- One of two arms that squeeze a breathing bag. It has no drive of its own: the other arm turns it, equal and opposite.
- Datum: its pivot axis; x toward the other arm, y up, arm upright.
- Other arm: pivot at x 60, y 0. Its gear teeth have module 5, 12 to the full circle and 28° pressure angle; three are present, at -26°, 4° and 34° above the line to this pivot.
- Pivot: two flanged bushes, 10.96 mm outside, flanges 16 mm across and 8.5 mm apart.
- Paddle: 4 mm thick, 56 x 104 mm, middle of its back at (-9.7, 92.5), leaning 8° outward. It has two slots, 8.3 x 24.3 mm, 60 mm apart.
- Swing: 18° outward to 16° inward, up to 30 times a minute, 900,000 breaths between services.
- Load: 61 N on the paddle's middle; 92 N for moments.
- Dealers check for cracks by eye. Yearly need 100.

61 N at 92.5 mm is 5.6 N m, or 188 N at the 30 mm pitch radius, repeated 900,000 times. Acrylic would crack at the teeth. Polycarbonate is tough and still shows a crack, and a router cuts it where a laser would char it. Teeth and pivot bore are cut in one set-up, so they run true.

The sheet is 8 mm, which leaves 0.5 mm of float between the flanges. A tooth is 9.1 mm thick at its root: 6 x 188 x 7.2 / (8 x 9.1²) = 12 MPa, just under the 13 I allow. Each root has a full radius.

Only three teeth are needed for this swing, at -11°, 19° and 49°, in the gaps of the other arm's. The rest of the hub is plain.

Above the hub a tapering blade, which reaches 150 mm above the pivot, backs the paddle. Two tabs, 24 mm long, enter the paddle's slots and are glued. Small round reliefs at their corners make room for the router's cutter, so the paddle lies flat.

The part in build123d (millimetres):

```python
"""Far arm."""

from math import acos, cos, degrees, radians, sin, tan
from build123d import *

SHEET = 4  # the paddle's thickness, set as measured: the tabs end flush with its face
ARM_T = 8
MODULE, TEETH, PRESSURE_ANGLE, BACKLASH = 5, 12, 28, 0.4  # few stout teeth, as finer ones would tire in clear sheet
HUB_R, ROOT_R, FLANK_R = 26.25, 24.3, 26.5  # the hub, the bottom of a sector's outer roots, and where a flank leaves the root's radius
RUN_OUT = 180 / TEETH + degrees(acos(ROOT_R / HUB_R))  # from an end tooth to where its root has run out into the hub
TAB_RELIEF = 2.6  # for the router's cutter
FAR_TEETH = (-11, 19, 49)
ARM_LENGTH, BACK_LEAN, PADDLE_LEAN, SHOULDER_R = 150, 4, 8, 10
PADDLE_AT = (-9.7, 92.5)  # middle of the paddle's seat
PADDLE_H = 104
PADDLE_TAB = 24
PADDLE_TAB_PITCH = 60
ARM_HOLES, ARM_HOLE_D = ((-23, 119), (-13, 59)), 3.5
BUSH_D = 11


def polar(r, angle):
    return r * cos(radians(angle)), r * sin(radians(angle))


def outline(*corners):
    """A polygon; a corner with a third number is rounded by that radius."""
    with BuildSketch() as sketch:
        with BuildLine():
            Polyline(*[c[:2] for c in corners], close=True)
        make_face()
        for x, y, r in (c for c in corners if len(c) == 3):
            fillet(sketch.vertices().sort_by_distance((x, y, 0))[0], r)
    return sketch.sketch


def sector(angles):
    """The hub with involute teeth at these angles, and a full radius in each root."""
    pitch_r, step = MODULE * TEETH / 2, 360 / TEETH
    base_r, tip_r = pitch_r * cos(radians(PRESSURE_ANGLE)), pitch_r + MODULE
    joint_r = pitch_r - MODULE / 5  # where a flank's two arcs meet

    def involute(r):
        return degrees(tan(acos(base_r / r)) - acos(base_r / r))

    def flank(r, angle, side):
        return polar(r, angle + side * (step / 4 - degrees(BACKLASH / 4 / pitch_r) + involute(pitch_r) - involute(r)))

    with BuildSketch() as sketch:
        with BuildLine():
            for a in angles:
                faces = {side: ThreePointArc(*[flank(r, a, side) for r in (tip_r, (tip_r + joint_r) / 2, joint_r)]) for side in (-1, 1)}
                lower, upper = [TangentArc(face @ 1, flank(FLANK_R, a, side), tangent=face % 1) for side, face in faces.items()]
                Line(faces[-1] @ 0, faces[1] @ 0)
                TangentArc(upper @ 1, flank(FLANK_R, a + step, -1) if a != angles[-1] else polar(ROOT_R, a + step / 2), tangent=upper % 1)
                if a == angles[0]:
                    TangentArc(lower @ 1, polar(ROOT_R, a - step / 2), tangent=lower % 1)
            hub = ThreePointArc(polar(HUB_R, angles[-1] + RUN_OUT), (-HUB_R, 0), polar(HUB_R, angles[0] - RUN_OUT))
            Line(hub @ 0, polar(ROOT_R, angles[-1] + step / 2))
            Line(hub @ 1, polar(ROOT_R, angles[0] - step / 2))
        make_face()
    return sketch.sketch


def on_seat(along, inward=0):
    """A point of the arm, counted up its paddle seat from the middle."""
    up, out = polar(along, 90 + PADDLE_LEAN), polar(inward, PADDLE_LEAN)
    return PADDLE_AT[0] + up[0] + out[0], PADDLE_AT[1] + up[1] + out[1]


def arm_blank(teeth):
    """Sector, blade and paddle tabs."""
    heel = polar(HUB_R, 180 + BACK_LEAN)
    tip = heel[0] - (ARM_LENGTH - heel[1]) * tan(radians(BACK_LEAN)), ARM_LENGTH
    with BuildSketch() as sketch:
        add(sector(teeth))
        add(outline(heel, polar(HUB_R, teeth[-1] + RUN_OUT), (*on_seat(-PADDLE_H / 2 - 10), SHOULDER_R), (*on_seat((ARM_LENGTH - PADDLE_AT[1]) / cos(radians(PADDLE_LEAN))), 4), (*tip, 10)))
        with Locations(on_seat(PADDLE_TAB_PITCH / 2), on_seat(-PADDLE_TAB_PITCH / 2)):
            Rectangle(2 * SHEET, PADDLE_TAB, rotation=PADDLE_LEAN)
        with Locations(*[on_seat((i * PADDLE_TAB_PITCH + j * PADDLE_TAB) / 2, TAB_RELIEF / 2) for i in (-1, 1) for j in (-1, 1)]):  # reliefs, so that the paddle lies flat on its seat
            Circle(TAB_RELIEF / 2, mode=Mode.SUBTRACT)
    return sketch.sketch


with BuildPart() as part:
    with BuildSketch() as sketch:
        add(arm_blank(FAR_TEETH))
        fillet(sketch.vertices().sort_by_distance((*polar(HUB_R, FAR_TEETH[-1] + RUN_OUT), 0))[0], SHOULDER_R)
    extrude(amount=ARM_T)
    Hole(BUSH_D / 2)
    with Locations(*ARM_HOLES):
        Hole(ARM_HOLE_D / 2)

result = part.part
```
